Going downhill, our litter robot turns its braking energy into heat: about 21 W in one resistor. That heat should go into the die-cast drive frame and stay away from an acrylic plate just above. We need the piece that carries the resistors and links them to the frame, two a year.

Datum: robot centre in plan, x right, y rear, z = 0 on the frame's flat back. The frame ends at y = 48 and has M3 threads at (82, 21.5) and (106, 21.5), for pan heads 2.4 mm high. The brake resistor, 50 × 22 mm with ears 60 mm apart along x, hangs below z = 0 at (107, 66). A smaller one, 28 × 14 mm with ears 38 mm apart, hangs at (107, 91). Both use M2.5 screws.

The acrylic's underside is at z = 6. Another part begins at x = 143, and a castor needs everything beyond y = 115.

The resistors sit beside the frame, so the link is a flat sheet lying on the frame's back and reaching out over them. Aluminium 5052-H32 conducts well and needs no bends here; it is laser cut, and its six holes are drilled.

Thickness is limited from above. With 3 mm of sheet and a 2.4 mm screw head, 0.6 mm remains under the acrylic.

The sheet is 70 × 87 mm. It covers both resistors and their ears, and overlaps the frame by 34 mm. From the brake resistor's middle to the frame's edge is 18 mm, through a section of 70 × 3 mm, so 21 W cost about 21 × 0.018 / (138 × 0.00021) = 13 K. The joint and the frame add to that, so the final temperature is to be tested.

Two 3.4 mm holes meet the frame's threads, and four 3 mm holes take the resistors' ears. The corners are rounded to 4 mm, since hands work close by.

The model, in OpenSCAD:

```openscad
// Heat sink.

$fn = 96;

sink_screws = [[82, 21.5], [106, 21.5]];  // M3, into the frame's threads
clear_m3 = 3.4;  // clearance hole for M3
plate_hole = 3;
sink_x = [72, 142];  // lies on the frame, which takes the resistors' heat
sink_y = [14, 101];
sink_t = 3;
sink_corner = 4;
resistor_at = [107, 66];
resistor_ears = 60;
precharge_at = [107, 91];
precharge_ears = 38;
eps = 0.01;

function ears(centre, pitch) = [for (i = [-1, 1]) [centre[0] + i * pitch / 2, centre[1]]];

function sink_ears() = concat(ears(resistor_at, resistor_ears), ears(precharge_at, precharge_ears));

module sink_outline() {
    translate([sink_x[0], sink_y[0]])
        offset(r = sink_corner)
            offset(delta = -sink_corner)
                square([sink_x[1] - sink_x[0], sink_y[1] - sink_y[0]]);
}

module holes(centres, diameter) {
    for (at = centres)
        translate([at[0], at[1], -eps])
            cylinder(d = diameter, h = sink_t + 2 * eps);
}

module sink() {
    difference() {
        linear_extrude(height = sink_t)
            sink_outline();
        holes(sink_screws, clear_m3);
        holes(sink_ears(), plate_hole);
    }
}

sink();
```
